- First moving link of a six-axis arm: it turns on the base and carries the upper arm.
- Datum: the vertical first axis and the plane of the arm's foot.
- First joint, entering from below: reducer flange 147 mm across, seated 84 mm up, twelve M5 on 132 mm and one 6 mm locating pin. Its body, motor and electronics behind the seat are up to 115 mm across and need 137 mm above the seat.
- Second axis: level, 192 mm up, crossing the first. Its output flange, 142 mm across, fills the space from 79 to 100 mm from the first axis. Twelve radial M6 screws and three 6 mm pins hold it.
- Both joints get rubber bands 156 mm across outside.
- A cap 147 mm across, with a 124 mm opening and three M4 on 134 mm, closes the top.
- Peak load: 400 N m. Coolant mist, IP54.
- 200 a year.

The housing must be hollow, with three machined mouths at odd angles. Behind the reducer's seat the bore is 116 mm, but the room beyond opens to 146 mm. A sand core can leave such a space; a die's steel core couldn't be drawn. At 200 a year a pattern and a core box are also cheap beside a die. So it is sand-cast in A356, with only the ends milled.

The barrel is 156 mm outside, flush with the bands, with 5 mm walls. At 400 N m its section of 86,800 mm³ sees 5 MPa. The critical place is the collar round the second joint's flange, 5.4 mm thick. Three pins take 1.8 kN each on 6 x 4.9 mm, or 62 MPa, below the 85 MPa or so at which as-cast A356 yields.

The reducer's seat is 10 mm thick, two diameters of its M5 threads. The top is cut at an 11° slant.

The part in build123d (millimetres):

```python
"""Shoulder housing. It lies on its side: x is the first axis, upward from the plane of the arm's foot, and y is the second axis, toward the upper arm."""

import functools
from dataclasses import dataclass
from build123d import *

DOWN = (Align.CENTER, Align.CENTER, Align.MAX)
CUT = Mode.SUBTRACT
CLEARANCE = {2: 2.4, 2.5: 2.9, 3: 3.4, 4: 4.5, 5: 5.5, 6: 6.6, 8: 9, 10: 11, 12: 13.5, 16: 17.5}
SUNK_HEAD = 2.24  # ISO 10642 head, in thread diameters
SUNK = 0.4  # a countersunk head lies so far under a barrel's face
LEAD_IN = 0.5
SLIP = 0.04
BEARING_FIT = 0.01


@dataclass(frozen=True)
class JointSize:
    """One size of joint cartridge. Its origin is the reducer's seat, and +z is the output"""

    name: str
    skin: float  # barrel, outside
    wall: float
    band: float  # sealing band's thickness
    frame: int  # strain wave size
    gearing: tuple  # ratio, largest average torque, peak torque, tilting moment
    flange: tuple  # reducer's flange: diameter, thickness, bolt circle, screws, thread, screw length
    body: float
    depth: float
    out_z: float
    skirt: float  # the next link's collar reaches so far back over the reducer
    output: tuple  # diameter, bolt circle, screws, thread, screw length
    dowel: tuple  # in the reducer's flange and in its output: diameter, length
    stub: tuple  # input shaft: diameter, bore
    pilot: tuple  # for the motor flange: diameter, bolt circle, thread
    spigot: tuple  # output flange: diameter, height, web, radial screws, and thread and length of these and of the pins
    motor: tuple  # stator diameter, stack, end turns, air gap diameter, rotor bore, N m, amperes, rpm
    can: tuple  # motor housing: diameter, tie screws' thread, length and circle
    brake: tuple  # diameter, length, N m
    board: tuple  # name, diameter, standoff circle, thread, standoff length
    lead: tuple  # the motor lead's slot: radius, width
    grams: tuple  # reducer housing, output, input, stack with its slots' copper, end turns, rotor, brake

    rated = property(lambda s: min(s.gearing[1], int(s.motor[5] * s.gearing[0] * EFFICIENCY)))
    port_z = property(lambda s: s.out_z - s.skirt)  # end of the next link
    lip_z = property(lambda s: s.port_z - 1)  # end of the housing
    top_z = property(lambda s: s.out_z + s.spigot[1])  # the next link's shoulder
    screw_z = property(lambda s: s.out_z + s.spigot[1] / 2 - 1)  # over two threads' diameters from the collar's end
    pin_hole = property(lambda s: s.spigot[4] - BEARING_FIT)
    band_seat = property(lambda s: s.skin - 2 * s.band)
    ring = property(lambda s: 2 * s.flange[4])  # thickness of the seat
    rim_z = property(lambda s: -s.depth - CAN_RIM)  # where the motor housing seats on the motor flange
    register = property(lambda s: s.motor[0] - 1.4)  # bore of the motor housing, ahead of the stator
    stack_z = property(lambda s: -s.depth - CAN_FLOOR - 1.5 - s.motor[2])
    can_z = property(lambda s: s.stack_z - s.motor[1] - s.motor[2] - 2.5)
    shield_z = property(lambda s: s.can_z - SHIELD_T)
    reader_z = property(lambda s: s.shield_z - BRAKE_FLANGE - s.board[4])
    board_z = property(lambda s: s.reader_z - READER_H)
    board_back = property(lambda s: s.board_z - BOARD_T)
    throat = property(lambda s: max(s.body, s.can[0], s.board[1]) + 1)  # bore of the seat, which the cartridge passes
    hub = property(lambda s: s.pilot[0] - 4)
    hub_z = property(lambda s: -s.depth - 2.5)
    set_screw = property(lambda s: (4, 10) if s.frame > 25 else (3, 5))
    set_z = property(lambda s: s.hub_z - 3.5)


EFFICIENCY = 0.6
CAN_FLOOR = 4
SHIELD_T = 7
BRAKE_FLANGE = 3
READER_H = 10.5
BOARD_T = 1.6
CAN_RIM = 7
DOWEL_PLAY, ODD_SCREW = 0.02, 6  # one radial screw of each joint is out of step by so many degrees: the link goes on one way only
LINK_PINS = 3
LARGE = JointSize("Large", 156, 5, 1.6, 32, (160, 281, 400, 580), (147, 11, 132, 12, 5, 20), 115, 32.5, 25, 7, (97, 72, 12, 5, 16), (6, 16), (44, 36), (70, 83, 4),
                  (142, 14, 8, 12, 6, 16), (100, 19, 6, 75, 62, 3, 15.5, 2700), (114, 3, 40, 106), (70, 18, 3.5), ("Large", 88, 78, 3, 20), (41, 6),
                  (3160, 900, 250, 368, 240, 221, 420))
BAND_PLAY = 0.3


@dataclass(frozen=True)
class CapSize:
    """A barrel's rear cap, and the rim that it is screwed to."""

    name: str
    d: float
    height: float
    edge: float
    opening: float
    thread: float

    circle = property(lambda s: s.opening + 2.5 * s.thread)
    sleeve = property(lambda s: s.thread + 1.5)


SHOULDER_CAP = CapSize("Shoulder", 147, 9, 6, 124, 4)
CAP_RIM = 8
CAP_SCREW_ANGLE = 60
STOCK, DRAFT, CORE_PRINT, BAND_LAND = 2, 0.08, 24, 12  # on cast ends: machining stock, slope, length of the core's seat, room round a band
J1_SEAT, SHOULDER_HEIGHT, SHOULDER_TOP, SHOULDER_SLANT, SHOULDER_TOP_D = 84, 192, 258, 11, 148
J2_SEAT = 118


def turned(*corners):
    """A solid about z through corners (diameter, z), or (diameter, z, chamfer); a negative third size is a radius."""
    face = Face(Wire.make_polygon([(c[0] / 2, c[1]) for c in corners]))
    for corner in corners:
        if len(corner) > 2:
            at = [face.vertices().sort_by_distance((corner[0] / 2, corner[1], 0))[0]]
            face = face.chamfer_2d(corner[2], corner[2], at) if corner[2] > 0 else face.fillet_2d(-corner[2], at)
    return Solid.revolve(Plane.XZ * face, 360, Axis.Z)


def circle_of(diameter, count, z=0, start=0, flip=False):
    """Places on a bolt circle, looking up or down."""
    return [Rot(0, 0, start + 360 * k / count) * Pos(diameter / 2, 0, z) * Rot(180 * flip, 0, 0) for k in range(count)]


def spokes(diameter, count, z, start=0):
    """Places round a barrel, looking outward."""
    return [at * Rot(0, 90, 0) for at in circle_of(diameter, count, z, start)]


def drill(places, diameter, depth):
    with Locations(*places):
        Cylinder(diameter / 2, depth, align=DOWN, mode=CUT)


def countersink(places, thread, depth, sunk=0):
    """On a barrel the cone runs on into the air."""
    with Locations(*places), Locations((0, 0, 2 * sunk)):
        CounterSinkHole(CLEARANCE[thread] / 2, SUNK_HEAD * thread / 2 + 2 * sunk, depth + 2 * sunk, 90)


def along_x(x, way=1):
    return Plane((x, 0, 0), x_dir=(0, 1, 0), z_dir=(way, 0, 0)).location


def along_y(x, y, way=-1, toward=1):
    return Plane((x, y, 0), x_dir=(toward, 0, 0), z_dir=(0, way, 0)).location


J1_IN_SHOULDER = along_x(J1_SEAT, -1)
J2_IN_SHOULDER = along_y(SHOULDER_HEIGHT, J2_SEAT)
SHOULDER_RIM = Pos(SHOULDER_TOP, 0, 0) * Rot(0, 0, -SHOULDER_SLANT) * along_x(0)


def seat_bores(s):
    """Where a cartridge goes in, centred on its flange: (diameter, floor) inside, and the band's seat outside."""
    return [(s.flange[0] + SLIP, 0), (s.throat, -s.ring - 1)], (s.band_seat - BAND_PLAY, s.lip_z - 5)


def port_bores(s):
    """Where an output flange goes in: (diameter, floor) inside, and the band's seat outside."""
    return [(s.spigot[0], s.top_z)], (s.band_seat, s.top_z + 1)


def cast_end(diameter, z, way):
    """Corners that close a cast barrel with stock and draft."""
    return [(diameter, z + way * STOCK), (0, z + way * (STOCK + DRAFT * diameter / 2))]


def cast_seat(s):
    """Corners from the axis to the barrel's skin."""
    return cast_end(s.skin, s.lip_z, 1)[::-1]


def cast_port(s):
    return cast_end(s.skin, s.port_z, -1)[::-1]


def seat_core(s):
    """Corners of the core from its print, through the seat, into the barrel."""
    lip, bore, room = s.flange[0] - 2 * STOCK, s.throat - 2 * STOCK, s.skin - 2 * s.wall
    return [(0, s.lip_z + CORE_PRINT), (lip, s.lip_z + CORE_PRINT), (lip, STOCK, -2), (bore, STOCK), (bore, -s.ring), (room, -s.ring, -2), (room, -s.ring - 8)]


def port_core(s):
    """Corners of the core from its print, through the port, to just behind the shoulder."""
    bore = s.spigot[0] - 4 * STOCK
    return [(0, s.port_z - CORE_PRINT), (bore, s.port_z - CORE_PRINT), (bore, s.top_z + 3)]


def reducer_screws(s, z=0):
    return circle_of(s.flange[2], s.flange[3], z, 180 / s.flange[3])


def reducer_dowel(s, z=0):
    return Pos(s.flange[2] / 2, 0, z)


def link_screws(s):
    """Radial screws, sunk a little so that their rims lie under the band."""
    first, *others = spokes(s.band_seat - 2 * SUNK, s.spigot[3], s.screw_z, 180 / s.spigot[3])
    return [Rot(0, 0, ODD_SCREW) * first, *others]


def link_pins(s):
    """Reamed through collar and output flange as a pair, before the joint is built."""
    return spokes(s.band_seat, LINK_PINS, s.screw_z)


def cap_screws(cap, z=0):
    return circle_of(cap.circle, 3, z, CAP_SCREW_ANGLE)


def machine_seat(at, s):
    (lip, throat), (band, band_z) = seat_bores(s)
    far = band + 2 * BAND_LAND
    add(at * turned((0, throat[1]), throat, (throat[0], 0), lip, (lip[0], s.lip_z - LEAD_IN), (lip[0] + 2 * LEAD_IN, s.lip_z), (band, s.lip_z), (band, band_z),
                    (far, band_z), (far, s.lip_z + 6), (0, s.lip_z + 6)), mode=CUT)
    drill([at * p for p in reducer_screws(s)], s.flange[4], s.ring + 0.5)
    drill([at * reducer_dowel(s)], s.dowel[0] + DOWEL_PLAY, s.ring + 0.5)


def machine_port(at, s):
    ((bore, floor),), (band, band_z) = port_bores(s)
    far = band + 2 * BAND_LAND
    add(at * turned((0, floor), (bore, floor), (bore, s.port_z + LEAD_IN), (bore + 2 * LEAD_IN, s.port_z), (band, s.port_z), (band, band_z),
                    (far, band_z), (far, s.port_z - 6), (0, s.port_z - 6)), mode=CUT)
    countersink([at * p for p in link_screws(s)], s.spigot[4], (band - bore) / 2 + 0.5, SUNK)
    drill([at * p for p in link_pins(s)], s.pin_hole, (band - bore) / 2 + 0.5)


def machine_rim(at, cap):
    add(at * turned((0, -CAP_RIM - 1), (cap.opening, -CAP_RIM - 1), (cap.opening, 0), (cap.d + 8, 0), (cap.d + 8, 6), (0, 6)), mode=CUT)
    drill([at * p for p in cap_screws(cap)], cap.thread, CAP_RIM + 0.5)


def blend(first, second, radius):
    """Two bodies that meet, with a fillet along their crossing."""
    with BuildPart() as joined:
        add(first)
        add(second)
        fillet(new_edges(first, second, combined=joined.part), radius)
    return joined.part.solid()


@functools.cache
def shoulder_casting():
    """The outside and the core."""
    s, cap, top = LARGE, SHOULDER_CAP, J1_SEAT - SHOULDER_TOP
    column = J1_IN_SHOULDER * turned(*cast_seat(s), (s.skin, -20), (SHOULDER_TOP_D, top - 25), (0, top - 25))
    column -= SHOULDER_RIM * Rot(0, 0, 90) * turned(*cast_end(s.skin + 24, 0, 1), (0, 60), (s.skin + 24, 60))
    branch = J2_IN_SHOULDER * turned(*cast_port(s), (s.skin, 44, -40), (116, J2_SEAT), (0, J2_SEAT))
    room = J1_IN_SHOULDER * turned(*seat_core(s), (SHOULDER_TOP_D - 2 * s.wall, top - 25), (0, top - 25))
    room = split(room, Plane(SHOULDER_RIM).offset(-CAP_RIM), Keep.BOTTOM)
    room += SHOULDER_RIM * turned((0, -20), (cap.opening - 2 * STOCK, -20), (cap.opening - 2 * STOCK, CORE_PRINT), (0, CORE_PRINT))
    room += J2_IN_SHOULDER * turned(*port_core(s), (136, 56), (104, J2_SEAT), (0, J2_SEAT))
    return blend(column, branch, 3), room


def cast_link(casting, seats, ports, rims):
    with BuildPart() as link:
        add(casting[0])
        add(casting[1], mode=CUT)
        for at, size in seats:
            machine_seat(at, size)
        for at, size in ports:
            machine_port(at, size)
        for at, cap in rims:
            machine_rim(at, cap)
    return link.part


SHOULDER_ENDS = [(J1_IN_SHOULDER, LARGE)], [(J2_IN_SHOULDER, LARGE)], [(SHOULDER_RIM, SHOULDER_CAP)]

result = cast_link(shoulder_casting(), *SHOULDER_ENDS)
```
